- Closes the top of a rotary evaporator's hollow column and lets a latch plate through to its thumb slider.
- Datum: middle of the column's front edge, at its top end; x right, y back.
- Column outline: 140 wide at the front, widening to x ±83 at y 12; rear at y 100. On the right a rail stands out to x 91 from y 20 to 36. Corners R4 in front, R8 behind.
- Column inside: side walls at x ±80; four 8 mm ports tapped M4 at x ±62, y 6 and 94.
- Latch plate: x 12 to 58, y 36.1 to 39.1; it moves 5 mm to the right.
- Room: the slider passes 3.3 mm above the column's end; latch parts lie 7 mm below it.
- Loads: only hands. It is wiped with ethanol and may catch solvent drips.
- 3,000 a year.

A lid with a slot, sunk screw holes and a locating rib comes out of one simple mould, which 3,000 a year can pay for. PP stands ethanol and most solvent splashes.

The plate follows the column's outline, rail included, and is 3 mm thick. That takes the 2.48 mm high head of a countersunk M4 screw flush, and stays 0.3 mm below the slider.

Underneath, a rectangular rib 4 mm deep fits between the column's side walls with 0.3 mm of play at each side, so the cap finds its place sideways before the screws go in. Front to back the rib touches nothing; there the sunk screw heads centre the cap. It runs from y 15 to 52, clear of the screw ports. It is about 1.7 mm thick, little more than half the plate, to keep sink marks off the top, and has 2 degrees of draft.

The slot is 53 x 5 mm. It leaves about 1 mm around the latch plate over its whole 5 mm of travel, so the latch never rubs on the cap.

The model, in build123d:

```python
"""Column cap. The column's front edge lies at y = 100 here, so take 100 off each y to get the brief's; x and z are the same."""

from build123d import *

CUT = Mode.SUBTRACT
PLATE = 3.04
M4_CLEAR = 4.5
SINK_D = 8.96


def corners(x, y):
    return [(-x, -y), (x, -y), (x, y), (-x, y)]


COLUMN_X = 83
COLUMN_FRONT = 100
COLUMN_BACK = 200
COLUMN_WALL = 3
RAIL_X, RAIL_Y, COLUMN_IN = 91, 128, COLUMN_X - COLUMN_WALL
COLUMN_PLAN = [(-70, COLUMN_FRONT, 4), (70, COLUMN_FRONT, 4), (COLUMN_X, 112, 4), (COLUMN_X, RAIL_Y - 8, 0.5), (RAIL_X, RAIL_Y - 8, 4), (RAIL_X, RAIL_Y + 8, 4),
               (COLUMN_X, RAIL_Y + 8, 0.5), (COLUMN_X, COLUMN_BACK, 8), (-COLUMN_X, COLUMN_BACK, 8), (-COLUMN_X, 112, 4)]
CAP_T, CAP_SCREWS = 3, [(x, y + (COLUMN_FRONT + COLUMN_BACK) / 2) for x, y in corners(62, 44)]
TUBE_L = 36
LATCH_Y = COLUMN_FRONT + TUBE_L + 0.1
LATCH_TRAVEL = 5
TANG = (12, 58)


def outline(points):
    """A face through (x, y); (x, y, R) rounds that corner; (x, y, xm, ym) is reached by an arc through (xm, ym)."""
    edges = [Edge.make_three_point_arc(a[:2], b[2:4], b[:2]) if len(b) > 3 else Edge.make_line(a[:2], b[:2]) for a, b in zip(points, points[1:] + points[:1])]
    face = Face(Wire(edges))
    for p in points:
        if len(p) % 2:
            face = face.fillet_2d(p[-1], [face.vertices().sort_by_distance((*p[:2], 0))[0]])
    return face if face.normal_at().Z > 0 else -face


def oblong(x0, x1, y0, y1, *radius):
    return [(x0, y0, *radius), (x1, y0, *radius), (x1, y1, *radius), (x0, y1, *radius)]


def inset(points, by):
    return Face(outline(points).outer_wire().offset_2d(-by, Kind.INTERSECTION)) if by else outline(points)


def prism(points, z0, z1, draft=0, mode=Mode.ADD, plane=Plane.XY, less=0):
    """An extrusion that narrows from z0 to z1 by its draft."""
    face, way = plane.offset(z0) * inset(points, less), plane.z_dir * (z1 - z0)
    face = face if face.normal_at().dot(way) > 0 else -face
    add(Solid.extrude_taper(face, way, draft) if draft else Solid.extrude(face, way), mode=mode)


def revolved(profile, mode=Mode.ADD):
    add(Solid.revolve(Plane.XZ * outline(profile), 360, Axis.Z), mode=mode)


def turned(side, mode=Mode.ADD):
    """All that lies between a side profile (r, z) and the axis."""
    revolved([(0, side[0][1]), *side] + [(0, side[-1][1])] * (side[-1][0] > 0), mode)


def countersunk(top, depth, at):
    with Locations(*at):
        turned([(SINK_D / 2, top), (M4_CLEAR / 2, top - (SINK_D - M4_CLEAR) / 2), (M4_CLEAR / 2, top - depth)], CUT)


with BuildPart() as cap:
    prism(COLUMN_PLAN, 0, CAP_T)
    prism(oblong(-COLUMN_IN + 0.3, COLUMN_IN - 0.3, 115, 152, 3), 0, -4, 2)  # locating rib
    prism(oblong(-COLUMN_IN + 2, COLUMN_IN - 2, 116.7, 150.3, 1.5), -4, 0, 2, CUT)
    prism(oblong(TANG[0] - 1, TANG[1] + LATCH_TRAVEL + 1, LATCH_Y - 1, LATCH_Y + PLATE + 1, 0.5), CAP_T, 0, 2, CUT)
    countersunk(CAP_T, CAP_T, CAP_SCREWS)

result = cap.part
```
